- Catches fat in front of a countertop grill; the user pulls it out and washes it.
- Datum: counter surface, and the front faces of two fixed stops on the grill.
- Stops: blades 2 mm thick, 100 mm each side of the centreline, with lower ends 15 to 18 mm above the counter.
- Fat falls from a lip about 24 mm ahead of the stops, over a width of 260 mm. The lip is 29.5 mm above the counter with the grill level, 23.8 mm with it tilted.
- Holds at least 200 ml.
- Must find its place without looking and stay centred.
- 300,000 a year.

The tilted lip limits the height: at 21 mm the tray slides under it with 2.8 mm to spare. It is 62 mm deep, so the lip is well inside the front and rear walls, and 292 mm wide, more than the fat's path. Inside, about 52 × 282 × 19 mm gives 280 ml brim-full.

I mould it in polypropylene, cheap and easy to wash, with 1.8 mm walls. Its behaviour under fat straight from the plate still has to be tested. The sides slope 6° and the floor edges are rounded, which helps release from the mould as well as wiping.

The rear rim meets the stops and sets the depth. Two tabs reach 14 mm further back, along the inner sides of the stops with about 0.5 mm of play. Their slanted corners lead the tray to the centre as it is pushed in. It lies on the counter by its own weight and has no catch.

CAD program (FreeCAD, mm):

```python
"""Drip tray. z = 0 is the counter; x runs forward from the middle of the tray, whose rear rim meets the stops at x = -31."""

import math

import FreeCAD as App
import Part
from FreeCAD import Vector

TRAY_STOP_Y = 100
TRAY = (62, 292, 21)
TRAY_WALL = 1.8
TRAY_RIM = 2
TRAY_TAB = [(1, -18), (-14, -12, 2), (-14, -6, 2), (-7, -1.4, 4), (1, -1.4)]  # from its rear rim, along the inner side of each stop


def prism(points, direction):
    return Part.Face(Part.makePolygon(points + points[:1])).extrude(direction)


def block(x, y, z0, z1, draft, r):
    """A block that has its sizes at z0 and narrows toward z1."""
    d = (z0 - z1) * math.tan(math.radians(draft))
    cx, cy = x / 2 - r, y / 2 - r  # axes of the corner cones
    across = prism(
        [
            Vector(-x / 2, -cy, z0),
            Vector(x / 2, -cy, z0),
            Vector(x / 2 - d, -cy, z1),
            Vector(-x / 2 + d, -cy, z1),
        ],
        Vector(0, 2 * cy, 0),
    )
    along = prism(
        [
            Vector(-cx, -y / 2, z0),
            Vector(-cx, y / 2, z0),
            Vector(-cx, y / 2 - d, z1),
            Vector(-cx, -y / 2 + d, z1),
        ],
        Vector(2 * cx, 0, 0),
    )
    corners = []
    for px, py, angle in [(cx, cy, 0), (-cx, cy, 90), (-cx, -cy, 180), (cx, -cy, 270)]:
        corner = Part.makeCone(r - d, r, z0 - z1, Vector(0, 0, 0), Vector(0, 0, 1), 90)
        corner.Placement = App.Placement(Vector(px, py, z1), App.Rotation(Vector(0, 0, 1), angle))
        corners.append(corner)
    return across.multiFuse([along] + corners).removeSplitter()


def tray_body(inset):
    x, y = TRAY[0] - 2 * (TRAY_RIM + inset), TRAY[1] - 2 * (TRAY_RIM + inset)
    body = block(x, y, TRAY[2], inset, 6, 12 - inset)
    bottom = [e for e in body.Edges if e.BoundBox.ZMax < inset + 0.1]
    return body.makeFillet(4 - inset, bottom)


def tray_tab():
    x0, y0, z0 = -TRAY[0] / 2, TRAY_STOP_Y, TRAY[2]
    tab = prism([Vector(x0 + c[0], y0 + c[1], z0) for c in TRAY_TAB], Vector(0, 0, -TRAY_WALL))
    for x, y, radius in (c for c in TRAY_TAB if len(c) == 3):
        corner = Vector(x0 + x, y0 + y, z0 - TRAY_WALL / 2)
        edge = min(tab.Edges, key=lambda e: e.CenterOfMass.distanceToPoint(corner))
        tab = tab.makeFillet(radius, [edge])
    return tab


def make_drip_tray():
    rim = block(TRAY[0], TRAY[1], TRAY[2], TRAY[2] - TRAY_WALL, 2, 12 + TRAY_RIM)
    tab = tray_tab()
    return (
        tray_body(0)
        .fuse(rim)
        .fuse(tab)
        .fuse(tab.mirror(Vector(0, 0, 0), Vector(0, 1, 0)))
        .cut(tray_body(TRAY_WALL))
        .removeSplitter()
    )


result = make_drip_tray()
Part.show(result)
```
